Fresh air enters our oven through a vent in the side wall and must reach the heaters without cooling the chamber wall on its way. Design the closed duct's outer half. A flat 1 mm lid, cut to your outline, closes it on the chamber side.

Datum: the axis of the vent tube, where it crosses the duct's outer face.

- Vent tube: 38 outside, 35.6 bore, reaching 6 mm into the duct. A silicone membrane grommet for a 50 mm hole in 1 mm sheet seals it.
- Outlet: a 38 mm tube in the lid, 337 mm further back at the same height.
- Room: a slot in the wool 76 high, and 20 deep including the lid.

The duct hangs on the hot liner, which at 200 °C carries it about 1.9 mm back, 1.4 mm up and 0.9 mm outward, while the vent tube stays put. Flow is up to 9 m³/h, metered by a 25 mm port upstream. Wool surrounds the duct, and no fibre may get in. Make 1200 a year.

Air has to pass through a 20 mm deep slot, so the duct is wide and shallow: a pan 407 x 70 x 15, laser-cut from 1.0 mm 304 and bent up on four sides. Its corners and its rim to the lid are seal-welded, which keeps fibres out, and it is passivated afterwards.

Inside it measures 68 x 14 = 952 mm². The 25 mm port has 491 mm², so the port still sets the flow. At 9 m³/h the air moves at 0.0025 / 0.000952 = 2.6 m/s.

With the vent tube 6 mm inside, 9 mm remain between its end and the lid. The air leaves round the tube's edge through 35.6 x π x 9 = 1007 mm², about the tube's own bore. At 200 °C the duct has moved 0.9 mm outward, and 35.6 x π x 8.1 = 906 mm² remain, still well above the port's 491 mm².

The 50 mm grommet hole leaves 6 mm all round the tube. The liner's growth shifts the duct across the tube by about 2.4 mm, so metal never touches metal there. Each end of the pan is 35 mm beyond a tube's axis, which leaves 8 mm of flat sheet round the grommet's hole.

The part in CadQuery (millimetres):

```python
"""Intake duct. A shallow pan, seal-welded by its rim to its lid.

The origin is the middle of the pan's outer face, 168.5 mm behind the vent tube's axis; x points back, z toward the lid.
"""

import math
import cadquery as cq

INOX = 1.0
CORNER_GAP = 0.2
VENT_Y = 243
PORT_AT = 32
INTAKE_W, INTAKE_D = 70, 15  # the pan's width and depth, outside
INTAKE_HOLE = 50
INTAKE_Y = VENT_Y + PORT_AT
SPIGOT_Y = 612
INTAKE_L = SPIGOT_Y - INTAKE_Y + INTAKE_W


def flange(length, high, t, relief, reach):
    """A flange along y, bent up at radius t from a sheet that ends at x = 0."""
    c = math.sqrt(0.5)
    bend = (
        cq.Workplane("XZ")
        .moveTo(0, 0)
        .threePointArc((2 * t * c, 2 * t * (1 - c)), (2 * t, 2 * t))
        .lineTo(t, 2 * t)
        .threePointArc((t * c, 2 * t - t * c), (0, t))
        .close()
        .extrude(length / 2 - relief, both=True)
    )
    upright = (
        cq.Workplane("XY")
        .box(t, length + 2 * reach, high - 2 * t, centered=(False, True, False))
        .translate((t, 0, 2 * t))
    )
    return bend.union(upright)


def pan(w, h, t, high):
    """A sheet w x h overall on z = 0, with flanges of that height bent up at radius t.
    Four flanges close their corners over round reliefs."""
    across, deep = w - 4 * t, h - 4 * t
    relief, reach = t / 2, t - CORNER_GAP
    sheet = (
        cq.Workplane("XY")
        .box(across, deep, t, centered=(True, True, False))
        .rarray(across, deep, 2, 2)
        .circle(relief)
        .cutThruAll()
    )
    for angle, out, length in ((0, across / 2, deep), (90, deep / 2, across),
                               (180, across / 2, deep), (270, deep / 2, across)):
        side = flange(length, high, t, relief, reach).translate((out, 0, 0))
        sheet = sheet.union(side.rotate((0, 0, 0), (0, 0, 1), angle))
    return sheet


duct = pan(INTAKE_L, INTAKE_W, INOX, INTAKE_D)
port = (
    cq.Workplane("XY")
    .center(INTAKE_Y - (INTAKE_Y + SPIGOT_Y) / 2, 0)
    .circle(INTAKE_HOLE / 2)
    .extrude(2 * INOX, both=True)
)

result = duct.cut(port)
```
